Needed: a roller that holds up the top run of a robot's rubber track.

- The belt is 150 wide, with a central row of drive lugs 22 high and 30 wide. Its inner face runs 40 above the roller's axis.
- Two 6002 bearings (15 × 32 × 9), with a rubber seal on each side, on a fixed axle, starting 4 and 69 from the roller's inner end. A spacer of 20 outside diameter lies between them.
- A cap of 56 diameter closes the outer end, 88 from the inner end, with four M4 screws on a 42 circle.
- Load: up to 530 N from the belt when the drive reverses at full torque. Speed: up to 375 rpm.
- Water, mud and grit; no lubrication of the belt.
- 800 a year.

At 530 N the load is small. The bearings' middles are 65 apart, and the belt's middle lies 35.5 from the inner one's, so the outer bearing takes the most: 530 N × 35.5 / 65 = 289 N. It presses its seat with 289 N / (32 mm × 9 mm) = 1.0 MPa. Acetal carries that, doesn't rust, and runs against rubber without a tyre. The roller is turned from rod.

Two rims of 80 diameter, each 26 wide, carry the belt on either side of its lugs. The 36 gap leaves 3 beside each lug, and the 32 waist leaves 2 under the tips. Each bearing sits inside a rim, so the thin waist, 4.5 mm thick round a 23 bore, hardly bends.

The bearing seats are bored 0.08 under size. A plastic seat can relax, so a shoulder also stops each outer ring from working inwards. Four M4 holes, 12 deep, take the cap's screws.

CAD program (CadQuery, mm):

```python
"""Return roller."""

import cadquery as cq

EDGE = 0.5  # lead-in on turned ends, bores and shoulders
SEAT = 0.02

LUG_H = 22
WHEEL_W = 88
RIM_W = 26
ROLLER_R = 40
ROLLER_PCD = 42
B6002 = (15, 20.4, 32, 9)
ROLLER_SEATS = (4, 69)

radius = ROLLER_R
waist = ROLLER_R - LUG_H - 2
bearing = B6002
grip = 4 * SEAT
seats = ROLLER_SEATS
way = 23
pcd = ROLLER_PCD
screw = 4

seat = bearing[2] - grip
outside = [
    (radius, 0),
    (radius, RIM_W),
    (waist, RIM_W),
    (waist, WHEEL_W - RIM_W),
    (radius, WHEEL_W - RIM_W),
    (radius, WHEEL_W),
]
inside = [
    (seat / 2, 0),
    (seat / 2, seats[0] + bearing[3]),
    (way / 2, seats[0] + bearing[3]),
    (way / 2, seats[1]),
    (seat / 2, seats[1]),
    (seat / 2, WHEEL_W),
]

part = (
    cq.Workplane("XZ")
    .polyline(outside + inside[::-1])
    .close()
    .revolve(360, (0, 0), (0, 1))
)
part = part.faces("<Z or >Z").edges().chamfer(EDGE)
part = part.edges(cq.selectors.RadiusNthSelector(0)).chamfer(EDGE)
part = (
    part.faces(">Z")
    .workplane(origin=(0, 0, WHEEL_W))
    .polarArray(pcd / 2, 45, 360, 4)
    .hole(screw, 3 * screw)
)

result = part
```
